The central body of a small camera drone joins a top shell at z 41.3 to a belly at z 8.3 (mm above ground; x from the centreline, y forward from midway between the rotors). It guides a battery 32.8 wide, z 16.1 to 39.2, from the tail to its stop at y 21, and holds a plug 13 wide with 1.4 ears at y 23 to 25, lowered from above to z 28.9; a circuit board lies over it at z 43.8, and four damper necks of 3 mm at x ±12, y 41 and 59 hang a camera that looks up to 30° upward. Two folding arms with 5.4 bores turn at x ±25, y 25.5, their hubs resting at z 32.5, each with 0.10 N m of tilting load, a 50 N spring of 4.3 bore and a cam with a 4.6 × 4.2 keyway. Two more arms, at the rear, fold on posts of the belly at x ±25, y −29, with the tops of their roots at z 17; the body caps these hinges, steadies their screws' 6 mm heads, which reach z 21.1, and stops the arms open and folded. Its ribs also hold down a separate floor under the battery, whose top is at z 16.1; 100,000 are needed a year.

One piece has to hold pack, plug, board, camera and arms in line, so I mould it in ABS with 1.1 mm walls. Everything opens up or down, and the mould needs no slides. The arm posts rise from 1.6 mm shelves. Each has a 7.4 mm thrust pad at z 32.5, a 5.2 mm journal, flats 4.4 × 4.0 for the cam's keyway and a 4.1 mm neck inside the spring, with a core hole for a 2 mm screw.

The pack runs between side guides about 0.3 mm clear of it, unbroken from the mouth to the stop, so no edge catches it. The plug drops into a T-slot whose back takes the push and whose shoulders hold its ears against the pull; otherwise its solder joints would take both. Short bosses lift the board 2.5 mm off the deck. The nose's skirt rises from z 30.7 towards 39 at the front, out of the camera's upward view. The damper holes are chamfered from below, where the necks are drawn in.

CAD program (CadQuery, mm):

```python
"""Middle frame."""

from math import atan2, cos, radians, sin, tan
import cadquery as cq

WALL, RIB, DRAFT, LOW_DRAFT, PIN_DRAFT, GAP = 1.1, 0.9, 1.0, 0.6, 0.75, 0.2
PILOT = {1.4: 1.1, 1.7: 1.3, 2: 1.6}  # thread-forming screws: core holes
CLEAR = {1.4: 1.6, 1.6: 1.8, 1.7: 1.9, 2: 2.2}  # clearance holes
BELLY_TOP, SILL, SEAM, ROOF = 8.3, 7.3, 41.3, 57
DECK = SEAM - WALL
BAY_Z, BAY_HALF = 16.1, 16.65  # battery bay: floor and half width
SIDE = 19.3
NOSE = 73
TAIL = [(0, -49.3, 38), (17.9, -44, 6), (SIDE, -20, 60)]
SHOULDER, NOSE_CORNER = (29.9, 22.8, 1.5), (23.2, NOSE, 20.5)
WING = [(15, 5.5), SHOULDER, NOSE_CORNER]
TOP_SCREWS, TOP_SCREW_SUNK = [(3.5, -42.5), (18.5, 39)], (0.9, 0)  # the rear heads lie clear of the pack
BOW_Y, BOW_HALF, BOW_R = (16, 34), 19.65, 6  # compartment ahead of the battery
SKIRT_Z, SKIRT_RISE = 30.7, ((40, 30.7), (57, 33.9), (75, 39))
LUG_T, LUG_TOP, LUG_EDGE, LUG_BLEND, LUG_BEVEL = 1.6, 22.4, 1.2, 2, ((-38.5, 22.4), (-48, 14.5))
SILL_FROM = -14
REAR_LUG = [(16, -47.4), (18, -46.7, 3), (33, -30.3, 8), (23.4, -17.7, 4.5), (16, -16.2)]
FRONT_SHELF = [(18.8, BOW_Y[0]), (30, 22.5, 4), (28.6, 34), (24.3, 33.4), (18.3, 30.2)]
BELLY_SCREWS, LUG_CORE = [(21.2, -38.5), (7, 31.3)], (18.9, -42.3)
WIRE_WINDOW, PLUG_WINDOW, GIMBAL_WINDOW, GIMBAL_SILL = (9.6, 17.7, 22.6, 30.8), (-7, 7, 16.6, 21), (-4.2, 4.2, 27.5, 37), 35.5
GUIDE_Z, RAIL_X, FLOOR_RIBS_Y, FLOOR_RIB_X = 37.2, 4.5, (-16, 12), 17.1  # the pack's guides, and ribs that hold the bay floor down
MOTOR_HOLES = [(11.8, -20.8), (9.5, 18.5)]
MOTOR_BOARD_Z = 43.8
CARD_Y = 10.7
CARD_W = 12
PIVOT_X = 25
ARM_HALF = 5.3
ARM_DEPTH = 7.4
FRONT = dict(y=25.5, z=41, heading=28)
REAR = dict(y=-29, z=17, heading=-25.5)
ARM_BOTTOM = -ARM_DEPTH - WALL
POST_D = 5.2
POST_FLATS = (4.4, 4)
NECK_D = 4.1
POST_TOP = 3.4
HUB_D = 7.4
WIRE_ROOM = 7
CAM_T = 2.4
CREST_Z = -4.4
CAM_LIFT = 0.3
LOBE_H = 0.6
PIVOT_L = 8
STEADY_D = 8.8
STEADY_BORE = 6.3
CAM_Z = CREST_Z + CAM_LIFT
NECK_Z = CREST_Z + CAM_T - 0.1  # the post's shoulder stays under the top of the cam at its lowest, so the spring bears on the cam alone
DAMPERS = [(12, 41), (12, 59)]
DAMPER_NECK = 3
LEAD_IN = 0.3
PACK_HALF = 16.4
PACK_Y = 21
PACK_Z = (BAY_Z, 39.2)
PACK_SEAM = 31.4
PACK_PLAY = 0.35
PLUG_HALF = 6.5
PLUG_H = 5
PLUG_T = 4
PLUG_GAP = 0.3
PLUG_EAR = (1.4, 2)


def slope(angle):
    return tan(radians(angle))


def rect(x0, x1, y0, y1, r=0):
    return [(x0, y0, r), (x1, y0, r), (x1, y1, r), (x0, y1, r)]


def around(x, y, w, h, r=0):
    return rect(x - w / 2, x + w / 2, y - h / 2, y + h / 2, r)


def flip(corners, side):
    return [(side * c[0], *c[1:]) for c in corners]


def whole(half):
    """A symmetric outline, or a symmetric set of points, from its right half."""
    return [*half, *flip([c for c in reversed(half) if c[0]], -1)]


def outline(corners, z=0.0, inset=0.0):
    """A closed wire through corners (x, y, radius) at height z, moved inward by inset."""
    points = [cq.Vector(c[0], c[1], z) for c in corners]
    sense = 1 if sum(a.cross(b).z for a, b in zip(points, points[1:] + points[:1])) > 0 else -1
    ends = []
    for k, p in enumerate(points):
        a, b = (p - points[k - 1]).normalized(), (points[(k + 1) % len(points)] - p).normalized()
        turn = atan2(a.cross(b).z, a.dot(b)) * sense
        p = p + cq.Vector(0, 0, sense).cross(a + b) * (inset / (1 + a.dot(b)))
        r = max(corners[k][2] - (inset if turn > 0 else -inset), 0.2) if any(corners[k][2:]) else 0
        run = r * tan(abs(turn) / 2)
        ends.append((p - a * run, p + (b - a).normalized() * (r / cos(turn / 2) - r), p + b * run) if r else (p, None, p))
    edges = []
    for (start, middle, end), following in zip(ends, ends[1:] + ends[:1]):
        if middle is not None:
            edges.append(cq.Edge.makeThreePointArc(start, middle, end))
        if (following[0] - end).Length > 1e-5:
            edges.append(cq.Edge.makeLine(end, following[0]))
    return cq.Wire.assembleEdges(edges)


def drafted(corners, z0, z1, draft=DRAFT, inset=0.0, at=None):
    """A prism that narrows from z0 to z1; the outline holds at the height at (z0 if left out)."""
    rate = slope(draft) * (1 if z1 > z0 else -1)
    if not draft:
        solid = cq.Solid.extrudeLinear(outline(corners, z0, inset), [], cq.Vector(0, 0, z1 - z0))
    else:
        solid = cq.Solid.makeLoft([outline(corners, z, inset + (z - (z0 if at is None else at)) * rate) for z in (z0, z1)], True)
    return cq.Workplane(obj=solid)


def boss(points, z0, z1, d, draft=DRAFT):
    """Round posts from z0 to z1, d across at z1."""
    height, way = abs(z1 - z0), cq.Vector(0, 0, z1 - z0)
    feet = [cq.Vector(p[0], p[1], z0) for p in points]
    if draft:
        posts = [cq.Solid.makeCone(d / 2 + height * slope(draft), d / 2, height, foot, way) for foot in feet]
    else:
        posts = [cq.Solid.makeCylinder(d / 2, height, foot, way) for foot in feet]
    return cq.Workplane().newObject(posts)


def bore(points, z0, z1, d, draft=0):
    return boss(points, z0, z1, d, draft)


def pilot(points, z0, z1, screw):
    """Deep core holes for thread-forming screws, of the nominal size at half their depth."""
    return bore(points, z0, z1, PILOT[screw] - abs(z1 - z0) * slope(PIN_DRAFT), PIN_DRAFT)


def lead_in(points, z, way, d):
    """Chamfers the mouths at z of holes that run up (1) or down (-1)."""
    return bore(points, z, z + way * LEAD_IN, d, 45)


def pair(*features):
    """Features of the right side, and their mirror images."""
    shapes = [s for f in features for s in f.vals()]
    return cq.Workplane().newObject([*shapes, *(s.mirror("YZ") for s in shapes)])


def on_arm(arm, x, y):
    """A point of the right arm, open, in the body's plan."""
    a, out = radians(arm["heading"]), 1 if arm is FRONT else -1
    return PIVOT_X + x * cos(a) - out * y * sin(a), arm["y"] + x * sin(a) + out * y * cos(a)


def hinge_post(body, arm):
    """Both pivot posts of a pair of arms: a thrust pad, the journal, four flats that key the cam, and the neck inside the spring."""
    foot, neck, top = (arm["z"] + z for z in (ARM_BOTTOM, NECK_Z, POST_TOP))
    post = (
        cq.Workplane("XZ")
        .polyline([(0, foot - 0.5), (HUB_D / 2, foot - 0.5), (HUB_D / 2, foot), (POST_D / 2 + 0.03, foot), (POST_D / 2 - 0.04, neck), (NECK_D / 2, neck),
                   (NECK_D / 2 - 0.05, top - 0.3), (NECK_D / 2 - 0.3, top), (0, top)])
        .close()
        .revolve(360, (0, 0, 0), (0, 1, 0))
    )
    for side in (1, -1):
        for flat in (rect(side * POST_FLATS[0] / 2, side * 4, -4, 4), rect(-4, 4, side * POST_FLATS[1] / 2, side * 4)):
            post = post.cut(drafted(flat, top + 1, arm["z"] + CREST_Z - LOBE_H, LOW_DRAFT, at=arm["z"] + CAM_Z))
    post = post.rotate((0, 0, 0), (0, 0, 1), arm["heading"]).translate((PIVOT_X, arm["y"], 0))
    pivots = whole([(PIVOT_X, arm["y"])])
    return (
        body.union(pair(post))
        .cut(pilot(pivots, top, top - PIVOT_L - 0.7, 2))
        .cut(bore(pivots, foot - GAP - LUG_T, top - PIVOT_L - 1.8, 2.2, DRAFT))
    )


STOP_PLAY = 0.1
STOP_Y = on_arm(FRONT, -3, WIRE_ROOM + 0.6)[1]
WAIST = whole([*TAIL, (SIDE, STOP_Y)])
HEAD = whole([on_arm(FRONT, -5, WIRE_ROOM), on_arm(FRONT, 2.4, WIRE_ROOM), on_arm(FRONT, 4.2, ARM_HALF + STOP_PLAY), on_arm(FRONT, 6.9, ARM_HALF + STOP_PLAY), NOSE_CORNER])


def bow(start):
    return whole([(BOW_HALF, start), (BOW_HALF, BOW_Y[1], BOW_R)])


def under_skirt():
    """All that lies under the skirt's edge, which rises to clear the camera's view."""
    (y0, z0), middle, (y1, z1) = SKIRT_RISE
    return (
        cq.Workplane("YZ", origin=(-35, 0, 0))
        .moveTo(y0, z0)
        .threePointArc(middle, (y1, z1))
        .lineTo(y1 + 20, z1)
        .lineTo(y1 + 20, z0 - 1)
        .lineTo(y0, z0 - 1)
        .close()
        .extrude(70)
    )


def lug_sweep():
    """The room that the right rear arm swings in; its aft face is the open stop."""
    plan = [on_arm(REAR, -3.7, ARM_HALF), on_arm(REAR, 14, ARM_HALF), (38, SILL_FROM - 0.5), (SIDE + 0.4, SILL_FROM - 0.5)]
    return drafted(plan, SILL, REAR["z"] + 0.3, LOW_DRAFT, at=REAR["z"] - ARM_DEPTH)


def bay_mouth():
    return drafted(rect(-BAY_HALF, BAY_HALF, -70, -35), SILL, DECK, LOW_DRAFT, at=DECK)


def hinge_notch(side):
    """The way of a front arm's wires through the side wall."""
    return drafted(flip(rect(WIRE_WINDOW[1] - 2, SIDE + 1, FRONT["y"] - 1.2, FRONT["y"] + 4.5), side), SEAM + 1, SKIRT_Z + LUG_T, at=SKIRT_Z)


def gimbal_notch():
    return drafted(rect(*GIMBAL_WINDOW, 1), SEAM + 1, GIMBAL_SILL)


PLUG_BACK, PLUG_FOOT = PACK_Y + PLUG_T, PACK_SEAM - PLUG_H / 2


def plug_slot():
    """The T-slot that the battery plug slides down. It narrows to the level of the blades, and there takes their push and pull."""
    stem, ear = PLUG_HALF + 0.1, PLUG_BACK - PLUG_EAR[1]
    return drafted(whole([(stem, PACK_Y - 1), (stem, ear), (stem + PLUG_EAR[0], ear), (stem + PLUG_EAR[0], PLUG_BACK)]), SEAM + 1, PLUG_FOOT - 0.5, LOW_DRAFT, -0.03, at=PLUG_FOOT)


rear_top, (bevel_top, bevel_foot) = REAR["z"] + 0.3, LUG_BEVEL

# cap over a rear hinge
bevel = cq.Workplane("YZ").polyline([bevel_top, bevel_foot, (bevel_foot[0], ROOF), (bevel_top[0], ROOF)]).close().extrude(40)
lug = (
    drafted(REAR_LUG, BELLY_TOP, LUG_TOP, 2, at=rear_top)
    .cut(bevel)
    .edges("|X and >Z")
    .fillet(2 * LUG_BLEND)
    .edges(">Z")
    .filter(lambda e: e.Center().x > PIVOT_X)
    .fillet(LUG_EDGE)
)

# both caps are blended into the side walls
waist = (
    drafted(WAIST, SILL, SEAM, LOW_DRAFT, at=SEAM)
    .union(pair(lug))
    .edges("%LINE")
    .filter(lambda e: abs(e.Center().z - LUG_TOP) < 0.01 and abs(e.Center().x) < SIDE)
    .fillet(LUG_BLEND)
)

lug_room = (
    drafted(REAR_LUG, SILL, LUG_TOP - WALL, 2, WALL, at=rear_top)
    .intersect(drafted(rect(SIDE + 0.3, 40, BELLY_SCREWS[0][1] + 2.2, 0), SILL, LUG_TOP, LOW_DRAFT, at=REAR["z"] - ARM_DEPTH))
    .cut(bore([(PIVOT_X, REAR["y"])], LUG_TOP, rear_top, STEADY_D, DRAFT))
    .union(boss([(PIVOT_X, REAR["y"])], rear_top, LUG_TOP - WALL, STEADY_BORE, 2 * DRAFT))
    .union(lug_sweep())
)

# the nose's skirt round the camera
hood = (
    drafted(HEAD, SKIRT_Z, SEAM, LOW_DRAFT, at=SEAM)
    .cut(drafted(HEAD, SKIRT_Z, DECK, LOW_DRAFT, WALL, at=SEAM))
    .cut(under_skirt())
)

frame = (
    drafted(bow(BOW_Y[0]), DECK + 0.5, SILL, LOW_DRAFT, at=SKIRT_Z)
    .cut(drafted(rect(-30, 30, 0, STOP_Y - 0.1), SKIRT_Z + 1, SEAM, 0))
    .union(waist.cut(drafted(rect(-30, 30, BOW_Y[0] + 0.5, 40), SILL, SKIRT_Z + 0.5, 0)))
    .union(hood)
    .union(pair(drafted(FRONT_SHELF, SKIRT_Z, SKIRT_Z + LUG_T, 0)))
    .cut(drafted(rect(-30, 30, -55, SILL_FROM), SILL, BELLY_TOP, 0))
    .cut(pair(lug_room))
    .cut(drafted(whole([*TAIL, (SIDE, BOW_Y[0] + 0.1)]), SILL, DECK, LOW_DRAFT, WALL, at=SEAM))  # battery bay
    .cut(bay_mouth().add(drafted(bow(BOW_Y[0] - 4), SILL, DECK, LOW_DRAFT, WALL + 0.25)))
)

guide = drafted([(BAY_HALF, -42), (BAY_HALF + 0.7, -42), (SIDE - 0.6, TAIL[2][1]), (SIDE - 0.6, PACK_Y + 0.5), (BAY_HALF, PACK_Y + 0.5)], DECK + 0.2, GUIDE_Z, LOW_DRAFT, at=DECK)  # unbroken from the mouth to the stop
ribs = [drafted(rect(FLOOR_RIB_X, SIDE - 0.6, y - RIB / 2, y + RIB / 2), DECK + 0.2, BAY_Z, LOW_DRAFT, at=BAY_Z) for y in FLOOR_RIBS_Y]
stop = drafted(rect(PACK_HALF - 2.5, SIDE - 0.4, PACK_Y, PACK_Y + 1.2), DECK + 0.2, PACK_SEAM - 2, LOW_DRAFT, at=PACK_SEAM)
rail = drafted(around(RAIL_X, -12, RIB, 54), DECK, PACK_Z[1] + PACK_PLAY, 0)
holder = PLUG_HALF + PLUG_EAR[0] + 1.4
frame = (
    frame.union(pair(guide, *ribs, stop, rail))
    .union(drafted(rect(-holder, holder, PACK_Y + PLUG_GAP, PLUG_BACK + 1.4, 0.5), DECK, PLUG_FOOT, LOW_DRAFT))
    .union(boss(whole(TOP_SCREWS[:1]), SEAM, SEAM + TOP_SCREW_SUNK[0], 5.6, 0))
    .cut(bore(whole(TOP_SCREWS[:1]), DECK, DECK + TOP_SCREW_SUNK[0], 3.6))
)
frame = (
    hinge_post(frame, FRONT)
    .union(boss(whole(BELLY_SCREWS[1:]), DECK, SILL, 4.1, PIN_DRAFT))
    .union(boss(whole(MOTOR_HOLES), SEAM, MOTOR_BOARD_Z, 3.6))
)

# ways for wires, plug and card
rear_way = drafted(rect(BAY_HALF - 1, SIDE + 1.5, REAR["y"] - 5.5, REAR["y"] + 1), SILL, BELLY_TOP + 4.5)
ways = (
    pair(drafted(rect(*WIRE_WINDOW, 1), SEAM, DECK, 0), hinge_notch(1), rear_way)
    .add(gimbal_notch())
    .add(plug_slot())
    .add(drafted(rect(*PLUG_WINDOW, 0.5), SEAM, DECK, 0))
    .add(drafted(around(SIDE, CARD_Y, 4, CARD_W), SILL, BELLY_TOP, 0))
)
frame = (
    frame.cut(ways)
    .cut(bore(whole(BELLY_SCREWS[1:]), SEAM, SILL + 9, 2.2, PIN_DRAFT))
    .cut(pilot(whole(BELLY_SCREWS), SILL, SILL + 7.5, 2))
    .cut(bore(whole([LUG_CORE]), SILL, REAR["z"] - 0.5, 2, DRAFT))
    .cut(bore(whole(MOTOR_HOLES), MOTOR_BOARD_Z, DECK, PILOT[1.7]))
    .cut(bore(whole(TOP_SCREWS), DECK, SEAM + WALL, CLEAR[1.7]))
    .cut(bore(whole(DAMPERS), DECK, SEAM, DAMPER_NECK))
    .cut(lead_in(whole(DAMPERS), DECK, 1, DAMPER_NECK))
)

# lips that locate the top shell
for plan, keep in ((WAIST, rect(-30, 30, -55, -23)), (WAIST, rect(-30, 30, -12, 8)), (whole(WING), rect(-35, 35, 43, 80))):
    lip = (
        drafted(plan, SEAM, SEAM + RIB, 0, WALL + GAP)
        .cut(drafted(plan, SEAM, SEAM + RIB, 0, WALL + GAP + RIB))
        .intersect(drafted(keep, SEAM - 1, ROOF, 0))
    )
    frame = frame.union(lip)

result = frame
```
